The top shell of a pool robot joins a 350 mm round tray and must let the light of an LED ring inside shine out. Heights are from the top of the filter frame, on which the shell must press along a line of 161 mm radius that dips round four wheel wells, 32 mm in radius and centred 138 mm out on the x and y axes; on the diagonals the frame widens inward to 140 mm. On the diagonals, 27.4 mm wide latches pull down at +4.6 mm, 165 mm out. The motor pod hangs from four screws on the diagonals at 81 mm radius, its lid's top at +32 mm. A bearing collar of 77.5 mm radius sits at +54.5 mm on four screws at 68 mm, on the x and y axes. A claw on the turning head, 88 to 98 mm out, passes at +76.3 mm and must be stopped at +y and -y once it dips to +74, with 0.6 N. The tray's rim has a 14 mm wide key at +y and three 5.5 mm ones at -y, +x and -x, these 174 to 175 mm out; all reach up to +2.7 mm. Trapped air must escape. Lifting puts 70 N through it; 30,000 a year, for sun and pool water.

Light and lifting loads together call for clear polycarbonate, here tinted blue; the sun calls for a UV-stabilised grade, as plain polycarbonate yellows and grows brittle. Injection moulding puts all the inner features on one core, under a polished outer face.

The wall is 2.5 mm. A skirt, 1.4 mm thick at its foot, follows the filter's line and steps inward round the four latch pockets; a short rib ties it to each. Every pocket has a 24 mm bead for the latch.

Four bosses reach down to the pod's lid. Their pilot holes are 2.5 mm for 2.9 mm screws, wider than in other plastics, because polycarbonate cracks under lasting hoop stress. The collar sits in a recess with a 2.5 mm floor.

Two hollow 10 mm posts, 100 mm out, end at +75 mm. The free claw passes 1.3 mm above them and a dipped one meets them 1 mm deep.

A notch takes the wide key. Four radial grooves, 6 mm wide at the rim, where three of them take the narrow keys, each have a 3 mm air hole near the top of the bay beneath. The ring inside the skirt, round the collar's recess, rises 6 mm above the recess's underside. Without holes of its own it would trap about 20 cm³ of air, which would lift the robot with 0.2 N, so two 3 mm holes go down through the crown at 83 mm radius, opposite each other and midway between a groove and a boss. Only about 1 cm³ stays behind, between the bosses and the undersides of the grooves. While the pump runs, these two holes let in at most 2 l/min of its 60 past the filter. Outside the skirt, about 2 cm³ of air stays trapped between the skirt and each latch pocket, where the roof is higher than the way out to the bays. These 8 cm³ lift the robot with 0.08 N, 3% of the 2.5 N on its wheels: a small miss, which only eight more holes, one on each side of each short rib, would cure.

The part in CadQuery (millimetres):

```python
"""Dome. z = 0 is the pool's floor, so the top of the filter frame lies at z = 66."""

import math
import cadquery as cq

WALL = 2.5
DRAFT, PIN_DRAFT = 0.7, 0.55  # degrees: on ribs and bosses, and on core pins and long faces
CORNER_R, ROOT_R = WALL / 2, 0.6  # inside corners between walls, and at the roots of ribs and bosses
BODY_R = 175
RIM_Z = 66  # joint between tray and dome
CLEAR_D, BOSS_D = 3.3, 6.5  # for 2.9 mm thread-forming screws
PC_PILOT_D = 2.5  # wider in polycarbonate, which cracks under lasting hoop stress
QUARTERS = (0, 90, 180, 270)  # wheels and grooves
DIAGONALS = (45, 135, 225, 315)  # latches and the pod's screws
ODD_KEY_AT, ODD_KEY_W, RIM_KEY_H = 90, 14, 3  # one wide key lets the top go on one way only
TUB_R = 161
WELL_AT, WELL_R, WELL_CORNER_R, WELL_CORNER_ANGLE = 138, 32, 18, 20.7
LATCH_T = 2.4
LATCH_OUT = 175.6
POCKET_AT, POCKET_HALF = 166.5, 14.4
BEAD_AT = 165
BEAD_W = 2.4
BEAD_Z = 70.6
DOME_ARC = ((173, 72), (130, 100.7), (82, 126.5))
NECK_R, NECK_Z, SEAT_Z, SEAT_R, SEAT_CORNER_R = 78.2, 126.5, 120.5, 60, 1
GROOVE_W, GROOVE_DEPTH = 6, 1.5
JOG_AT, JOG_HALF = 146, 23
POST_AT, POST_D, POST_Z = 100, 10, 141
HANGER_AT = 81
BLEED_AT, BLEED_D = 109.6, 3  # air holes in the grooves, at the top of the four bays outside the skirt
CROWN_BLEED_AT, CROWN_BLEEDS = 83, (22.5, 202.5)  # air holes at the top of the ring round the collar's recess, between groove and boss
POD_TOP_Z = 95
LID_T = 3
COLLAR_SCREW_AT = 68


def lean(height, angle=DRAFT):
    return abs(height) * math.tan(math.radians(angle))


def polar(radius, angle):
    return radius * math.cos(math.radians(angle)), radius * math.sin(math.radians(angle))


def around(tool, angles, radius=0):
    """Copies of a tool, moved out by radius and turned to each angle."""
    places = [cq.Location((0, 0, 0), (0, 0, 1), a) * cq.Location((radius, 0, 0)) for a in angles]
    return tool.newObject([tool.val().moved(place) for place in places])


def outline(*corners):
    """A sketch through corners (x, y) or (x, y, radius)."""
    points = [c[:2] for c in corners]
    sketch = cq.Sketch().polygon(points + points[:1])
    for x, y, *radius in corners:
        if radius:
            sketch = sketch.reset().vertices(cq.selectors.NearestToPointSelector((x, y, 0))).fillet(radius[0])
    return sketch.reset()


def belt(circles, grow=0):
    """A wire that runs anticlockwise round circles (x, y, radius); a negative radius is a hollow bend."""
    pairs, normals, edges = list(zip(circles, circles[1:] + circles[:1])), [], []
    for (x, y, r), (u, v, s) in pairs:
        share = (r - s) / math.hypot(u - x, v - y)
        normals.append(math.degrees(math.atan2(v - y, u - x) - math.acos(round(share) if abs(share) > 1 - 1e-9 else share)))
    for k, ((x, y, r), (u, v, s)) in enumerate(pairs):
        sweep = (normals[k] - normals[k - 1]) % 360 - 360 * (r < 0)
        arc = [cq.Vector(x, y) + cq.Vector(polar(r + grow, normals[k - 1] + sweep * t)) for t in (0, 0.5, 1)]
        following = cq.Vector(u, v) + cq.Vector(polar(s + grow, normals[k]))
        edges.append(cq.Edge.makeThreePointArc(*arc))
        if (following - arc[2]).Length > 1e-4:
            edges.append(cq.Edge.makeLine(arc[2], following))
    return cq.Wire.assembleEdges(edges)


def oblong(x0, x1, y0, y1, radius):
    return [(x1 - radius, y0 + radius, radius), (x1 - radius, y1 - radius, radius), (x0 + radius, y1 - radius, radius), (x0 + radius, y0 + radius, radius)]


def drafted(circles, root, tip, grow=0, angle=DRAFT):
    """A prism of a belt's outline that has its size at the tip and is wider at the root; a negative angle makes it narrower."""
    sections = ((root, grow + lean(tip - root, angle)), (tip, grow))
    wires = [belt(circles, g).moved(cq.Location((0, 0, z))) for z, g in sections]
    return cq.Workplane(obj=cq.Solid.makeLoft(wires, True))


def rib(circles, root, tip, inner, outer):
    """A drafted wall along a belt's outline, from inner to outer at its tip."""
    return drafted(circles, root, tip, outer).cut(drafted(circles, root, tip, inner, -DRAFT))


def turn(*corners):
    """A half section (radius, height[, corner radius]) revolved about z."""
    return cq.Workplane("XZ").placeSketch(outline(*corners)).revolve(360, (0, 0), (0, 1))


def boss(d, root, tip, angle=DRAFT):
    """A round boss or cored hole, d across at its tip and drafted from its root."""
    return turn((0, root), (d / 2 + lean(tip - root, angle), root), (d / 2, tip), (0, tip))


def bore(d, mouth, end, lead=0.4, angle=0):
    """A hole with a lead-in at its mouth, d across at its end."""
    r = d / 2 + lean(end - mouth, angle)
    return turn((0, mouth), (r + lead, mouth), (r, mouth + math.copysign(lead, end - mouth)), (d / 2, end), (0, end))


def pilot(mouth, end, d):
    """The cored hole for a thread-forming screw, to size in the middle of the thread."""
    return bore(d - 2 * lean(abs(end - mouth) - 4, PIN_DRAFT), mouth, end, angle=PIN_DRAFT)


def high_edges(body):
    """The sharp outside edges of a body between rim and neck."""
    solids, sides = body.solids().vals(), {}
    for face in body.faces().vals():
        for edge in face.Edges():
            sides.setdefault(edge.hashCode(), (edge, []))[1].append(face)
    found = []
    for edge, faces in sides.values():
        middle = edge.positionAt(0.5)
        if len(faces) != 2 or not RIM_Z <= middle.z <= NECK_Z:
            continue
        first, second = [face.normalAt(middle).normalized() for face in faces]
        if first.cross(second).Length <= 0.2:
            continue
        # beside an outside edge this point lies in the open, beside an inside corner in the material
        beside = middle + (first - second) * 0.01
        if not any(solid.isInside(beside) for solid in solids):
            found.append(edge)
    return found


def rounded(body, radius):
    return body.newObject(high_edges(body)).fillet(radius).clean()


def tub_line(jogs=False):
    """The line on which tray, filter and dome seal: round the four wheel wells and, with jogs, round the latch pockets."""
    corner_x, corner_y = polar(TUB_R - WELL_CORNER_R, WELL_CORNER_ANGLE)
    well = [(corner_x, -corner_y, WELL_CORNER_R), (WELL_AT, 0, -WELL_R), (corner_x, corner_y, WELL_CORNER_R), (0, 0, TUB_R)]
    out_y = JOG_HALF + 5.5
    out_x = math.sqrt((TUB_R - 4) ** 2 - out_y**2)
    jog = [(out_x, -out_y, 4), (JOG_AT + 5, 5.5 - JOG_HALF, -5), (JOG_AT + 5, JOG_HALF - 5.5, -5), (out_x, out_y, 4), (0, 0, TUB_R)]
    spun = lambda circles, a: [(*polar(math.hypot(x, y), math.degrees(math.atan2(y, x)) + a), r) for x, y, r in circles]
    return [c for a in QUARTERS for c in spun(well, a) + spun(jog * jogs, a + 45)]


def dome_body(inset):
    """The dome as a solid, less inset; it runs past the rim when it is used as the room inside."""
    crown = cq.Edge.makeThreePointArc(*[cq.Vector(*p) for p in DOME_ARC])
    centre = crown.arcCenter()
    foot, top = RIM_Z - (inset > 0), NECK_Z - inset
    half = (
        cq.Sketch()
        .push([(centre.x, centre.y)])
        .circle(crown.radius() - inset)
        .reset()
        .polygon([(0, foot), (BODY_R - inset, foot), (BODY_R - inset - lean(top - foot, 2), top), (0, top), (0, foot)], mode="i")
        .vertices(cq.selectors.NearestToPointSelector((BODY_R, 80, 0)))
        .fillet(5 - inset)
        .reset()
        .vertices(cq.selectors.NearestToPointSelector((82, top, 0)))
        .fillet(4.5 - inset)
        .reset()
    )
    return cq.Workplane("XZ").placeSketch(half).revolve(360, (0, 0), (0, 1)).rotate((0, 0, 0), (0, 0, 1), 20)


def grooves(width, inset):
    """What four radial grooves take from a dome body, down to inset."""
    bar = drafted(oblong(-200, 200, -width / 2, width / 2, 1), NECK_Z + 1, RIM_Z - 0.5)
    return bar.union(bar.rotate((0, 0, 0), (0, 0, 1), 90)).cut(dome_body(inset))


def latch_pocket(inset):
    return drafted([(POCKET_AT, 0, POCKET_HALF), (POCKET_AT + 30, 0, POCKET_HALF)], RIM_Z + 30, RIM_Z + WALL - inset * 1.5, inset, 1)


def key_notch():
    notch = drafted(oblong(BODY_R - 2 * WALL, BODY_R + 2, -ODD_KEY_W / 2, ODD_KEY_W / 2, 0.3), RIM_Z - 1, RIM_Z + RIM_KEY_H, 0.4)
    return notch.rotate((0, 0, 0), (0, 0, 1), ODD_KEY_AT)


seat_under, hanger_z = SEAT_Z - WALL, POD_TOP_Z + LID_T

room = dome_body(WALL).cut(
    turn((0, seat_under), (NECK_R + WALL, seat_under, CORNER_R + WALL), (NECK_R + WALL + lean(NECK_Z - seat_under, 1), NECK_Z), (0, NECK_Z))
)
room = rounded(room, CORNER_R)
room = room.cut(around(latch_pocket(2.2), DIAGONALS))
room = rounded(room, CORNER_R)
# skirt that presses the filter down
room = room.cut(rib(tub_line(jogs=True), NECK_Z, RIM_Z - 2, -0.7, 0.7))
room = rounded(room, ROOT_R)
# rib between pocket and skirt
room = room.cut(around(drafted(oblong(JOG_AT, POCKET_AT - POCKET_HALF - 1, -0.8, 0.8, 0.3), RIM_Z + 30, RIM_Z - 2), DIAGONALS))
# hangers for the pod
room = room.cut(around(boss(BOSS_D + 0.3, NECK_Z, hanger_z), DIAGONALS, HANGER_AT))
room = rounded(room, ROOT_R - 0.1)
room = room.cut(grooves(GROOVE_W + 4, WALL + GROOVE_DEPTH))

pocket = latch_pocket(0).faces("<Z").edges().fillet(CORNER_R)

dome = dome_body(0).cut(grooves(GROOVE_W, GROOVE_DEPTH)).cut(room)
# latch pockets with their beads
latch_in = LATCH_OUT - LATCH_T - 0.7
latch_slot = (
    cq.Workplane()
    .box(BODY_R + 1 - latch_in, 2 * POCKET_HALF + 0.2, WALL + CORNER_R + 0.5, centered=(False, True, False))
    .translate((latch_in, 0, RIM_Z))
)
bead = (
    cq.Workplane("XZ")
    .polyline([(BEAD_AT, RIM_Z + 1), (BEAD_AT, BEAD_Z), (BEAD_AT + BEAD_W / 2, BEAD_Z), (BEAD_AT + BEAD_W, BEAD_Z - 1), (BEAD_AT + BEAD_W, RIM_Z + 1)])
    .close()
    .extrude(12, both=True)
)
dome = (
    dome.cut(around(pocket, DIAGONALS))
    .cut(around(latch_slot, DIAGONALS))
    .union(around(bead, DIAGONALS))
    .cut(around(pilot(hanger_z, seat_under, PC_PILOT_D), DIAGONALS, HANGER_AT))
)
# notch for the tray's wide key
dome = dome.cut(key_notch())
# seat for the collar
dome = dome.cut(
    turn((0, seat_under), (SEAT_R, seat_under), (SEAT_R, SEAT_Z), (NECK_R - 0.1, SEAT_Z, SEAT_CORNER_R), (NECK_R, NECK_Z - 0.5), (NECK_R + 0.5, NECK_Z), (0, NECK_Z))
)
dome = (
    dome.cut(around(boss(CLEAR_D, SEAT_Z, seat_under, 0), QUARTERS, COLLAR_SCREW_AT))
    .cut(around(boss(BLEED_D, NECK_Z - 24, NECK_Z - 10), QUARTERS, BLEED_AT))
    .cut(around(boss(BLEED_D, NECK_Z - 6, NECK_Z + 1), CROWN_BLEEDS, CROWN_BLEED_AT))
)
# two hollow stop posts
post = turn((0, NECK_Z - 16), (POST_D / 2 + 0.4, NECK_Z - 16), (POST_D / 2, POST_Z, 0.6), (0, POST_Z))
for a in (90, 270):
    dome = dome.union(post.translate((*polar(POST_AT, a), 0)).cut(dome_body(2)))
dome = dome.cut(around(boss(POST_D - 4.2, NECK_Z - 22, POST_Z - 2), (90, 270), POST_AT))

result = dome
```
